Spindle, nozzle pivot, brush lift and bowl of a wafer cleaner fix to this plate, which holds nozzle to wafer. From the machine's centre (mm, x right, y rear) it lies on M6-tapped posts at (±194, ±170) and carries plastic bowl legs, 25 wide, M6-tapped, at (±192, ±192), spreading when warm (polypropylene, up to 60 °C); the spindle housing's 50 pilot at (0, 13), M5 screws on a 74 circle; the nozzle pivot's 40 pilot at (-157.6, -110.1), M4 screws on a 36 square, its NEMA 17 belt motor 58.6 behind; a hanging motor plate's M5 screws at x -27 and 137, y -16 and 42; and M5 guide rods at x 113.6, y 66.1 and 146.1, beside a lift drive, 46 wide, rising through at x 157.6, y 56 to 176. The block that sets the brush's depth hangs on M5 screws at x 89.6, y 125.1 and 143.1. Hoses and looms pass through; the lift pulls 130 N; 40 a year.

The nozzle crosses the wafer's centre only if its pivot stands at the right distance from the spindle: √(157.6² + 123.1²) = 200 mm. Both pilot holes, 50 and 40, are therefore milled in one set-up in one piece of flat 6061 plate.

It is 410 square, as the bowl's legs reach 204.5 from the centre. At 10 thick it gives M5 threads a depth of two diameters, so housing and motor plate need no nuts.

Some holes leave room on purpose. Those for the legs are 10, or 2 round an M6 screw, because the plastic grows when warm: polypropylene grows by about 0.15 mm per metre and kelvin, so from 20 to 60 °C a leg, 271.5 from the centre, moves by up to 0.00015 x 271.5 x 40 = 1.6. Holes of 8 would leave 1, or 0.6 too little. A washer 18 wide under each screw's head spans the hole. The belt motor's slots give 3 of travel to tension its belt. The lift's window is 130 x 51, which leaves 2.5 on either side of the moving drive. A window of 85 x 150 on the left passes the nozzle's coaxial cable, and a slot of 22 x 124 passes looms.

The model, in CadQuery:

```python
"""Drive plate."""

from math import cos, pi, radians, sin, sqrt
import cadquery as cq

POSTS = [(x, y) for x in (-194, 194) for y in (-170, 170)]
PLATE_W, PLATE_T = 410, 10
AXIS_Y = 13  # spindle, bowl and cover lie so far behind the cabinet's middle
LEGS = [(x, y) for x in (-192, 192) for y in (-192, 192)]
LEG_HOLE = 10
HOUSING_PILOT = 50
HOUSING_PCD = 74
MOTOR_SPACERS = [(x, y) for x in (-27, 137) for y in (-29, 29)]
PIVOT_BELT = (2, 6, 100, 60, 20)  # GT2
REACH = 200
PIVOT_BEARING_ANGLE = 38
PIVOT_X, PIVOT_DY = REACH * cos(radians(PIVOT_BEARING_ANGLE)), REACH * sin(radians(PIVOT_BEARING_ANGLE))
ARM_PIVOT, BRUSH_PIVOT = (-PIVOT_X, AXIS_Y - PIVOT_DY), (PIVOT_X, AXIS_Y + PIVOT_DY)
PIVOT_HOUSING_D = 40
PIVOT_SCREWS = 36
SENSOR_R = 32
STOP_D, STOP_R, STOP_ANGLE = 6, 27, 15.5  # at each end of the swing a finger stands at this angle from the pin, with half a degree to spare
STOP_AT = (-STOP_R * cos(radians(STOP_ANGLE)), -STOP_R * sin(radians(STOP_ANGLE)))
STEPPER_HOLES = 31  # NEMA 17
PRESS = 0.02  # interference of pins and bearing rings in aluminium
HOSE_GROMMET = (4, 8, 4)
ROD_SIDE = -44
ROD_PLACES = (-10, 70)
CYLINDER_PLACE = 30
DEPTH_STOP = (CYLINDER_PLACE + 13, ROD_SIDE)
RAMP_AT = (22, -68)  # in the lift's frame, on the axis of the screw that sets the brush's depth
SETTING_BLOCK_GAP = 5
SETTING_SCREWS = (6, 24)
PLATE_BOND_AT = (125, 196)
LOOM_SLOT = (22, 124)
LOOM_SLOT_AT = (-30, -116)
LIFT_WINDOW, LIFT_WINDOW_AT = (130, 51, 8), (22, 0)
VACUUM_GROMMET = (6, 10, 4)
VACUUM_GROMMETS = [(-8, -42), (10, -42)]
HOSE_WINDOW, HOSE_WINDOW_AT = (85, 150), (-137.5, 80)
PLATE_GROMMETS = [(-156, 168), (-134, 166), (-190, 118), (55, 120)]  # brush water, chemical, nitrogen, purge
METRIC = {2: (0.4, 2.4, 3.8, 1.5, 4, 1.6), 3: (0.5, 3.4, 5.5, 2.5, 5.5, 2.4), 4: (0.7, 4.5, 7, 3, 7, 3.2), 5: (0.8, 5.5, 8.5, 4, 8, 4.7),
          6: (1, 6.6, 10, 5, 10, 5.2), 8: (1.25, 9, 13, 6, 13, 6.8)}


def polar(r, angle):
    return r * cos(radians(angle)), r * sin(radians(angle))


def circle_of(d, count, start=0):
    return [polar(d / 2, start + 360 * k / count) for k in range(count)]


def grid(dx, dy, at=(0, 0)):
    return [(at[0] + i * dx / 2, at[1] + j * dy / 2) for i in (-1, 1) for j in (-1, 1)]


def belt_centres(belt):
    pitch, _, teeth, driven, driving = belt
    spare = pitch * (teeth - (driven + driving) / 2) / 4
    return spare + sqrt(spare ** 2 - (pitch * (driven - driving) / pi) ** 2 / 8)


PIVOT_CENTRES = belt_centres(PIVOT_BELT)
SPINDLE = cq.Plane(origin=(0, AXIS_Y, 0), xDir=(1, 0, 0), normal=(0, 0, 1))
ARM_DRIVE = cq.Plane(origin=(*ARM_PIVOT, 0), xDir=(0, 1, 0), normal=(0, 0, 1))
LIFT_FRAME = cq.Plane(origin=(*BRUSH_PIVOT, 0), xDir=(0, -1, 0), normal=(0, 0, 1))

RODS = [(x, ROD_SIDE) for x in ROD_PLACES]
SETTING_FEET = [(RAMP_AT[0] - SETTING_BLOCK_GAP - y, RAMP_AT[1]) for y in SETTING_SCREWS]
HOUSING_SCREWS = circle_of(HOUSING_PCD, 4)

plate = (
    cq.Workplane("XY")
    .rect(PLATE_W, PLATE_W)
    .extrude(-PLATE_T)
    .edges("|Z")
    .fillet(10)
    .pushPoints(POSTS).circle(METRIC[6][1] / 2).cutBlind(-PLATE_T)
    .pushPoints(LEGS).circle(LEG_HOLE / 2).cutBlind(-PLATE_T)  # room for the tub to grow by 1.6
)

plate = (
    plate.copyWorkplane(cq.Workplane(SPINDLE))
    .pushPoints([(0, 0)]).circle(HOUSING_PILOT / 2).cutBlind(-PLATE_T)
    .pushPoints(HOUSING_SCREWS + MOTOR_SPACERS).circle(5 / 2).cutBlind(-PLATE_T)
)

# The holes for the arm pivot's housing, stepper, stop pin and sensor
plate = (
    plate.copyWorkplane(cq.Workplane(ARM_DRIVE))
    .pushPoints([(0, 0)]).circle(PIVOT_HOUSING_D / 2).cutBlind(-PLATE_T)
    .pushPoints(grid(PIVOT_SCREWS, PIVOT_SCREWS)).circle(4 / 2).cutBlind(-PLATE_T)
    .pushPoints([STOP_AT]).circle((STOP_D - PRESS) / 2).cutBlind(-PLATE_T)
    .pushPoints([(-SENSOR_R, 0)]).circle(8 / 2).cutBlind(-PLATE_T)
    .pushPoints([(PIVOT_CENTRES, 0)]).slot2D(26, 23).cutBlind(-PLATE_T)  # slots tension the belt
    .pushPoints(grid(STEPPER_HOLES, STEPPER_HOLES, (PIVOT_CENTRES, 0))).slot2D(6.5, 3.5).cutBlind(-PLATE_T)
)

# the brush's drive rises through here
lift_window = (
    cq.Workplane(LIFT_FRAME)
    .pushPoints([LIFT_WINDOW_AT])
    .rect(LIFT_WINDOW[0], LIFT_WINDOW[1])
    .extrude(-PLATE_T)
    .edges("|Z")
    .fillet(LIFT_WINDOW[2])
)
plate = (
    plate.cut(lift_window)
    .copyWorkplane(cq.Workplane(LIFT_FRAME))
    .pushPoints(RODS + SETTING_FEET).circle(METRIC[5][1] / 2).cutBlind(-PLATE_T)
    .pushPoints([((CYLINDER_PLACE + DEPTH_STOP[0]) / 2, ROD_SIDE)])
    .slot2D(DEPTH_STOP[0] - CYLINDER_PLACE + 16, 16).cutBlind(-PLATE_T)  # piston rod screw and depth stop
)

hose_window = (
    cq.Workplane("XY")
    .pushPoints([HOSE_WINDOW_AT])
    .rect(*HOSE_WINDOW)
    .extrude(-PLATE_T)
    .edges("|Z")
    .fillet(15)
)
plate = (
    plate.cut(hose_window)
    .copyWorkplane(cq.Workplane("XY"))
    .pushPoints(PLATE_GROMMETS).circle(HOSE_GROMMET[1] / 2).cutBlind(-PLATE_T)
    .pushPoints([PLATE_BOND_AT]).circle(4 / 2).cutBlind(-PLATE_T)
    .pushPoints(VACUUM_GROMMETS).circle(VACUUM_GROMMET[1] / 2).cutBlind(-PLATE_T)
    .pushPoints([LOOM_SLOT_AT]).slot2D(LOOM_SLOT[1], LOOM_SLOT[0], 90).cutBlind(-PLATE_T)  # the controller's upper looms
)

result = plate
```
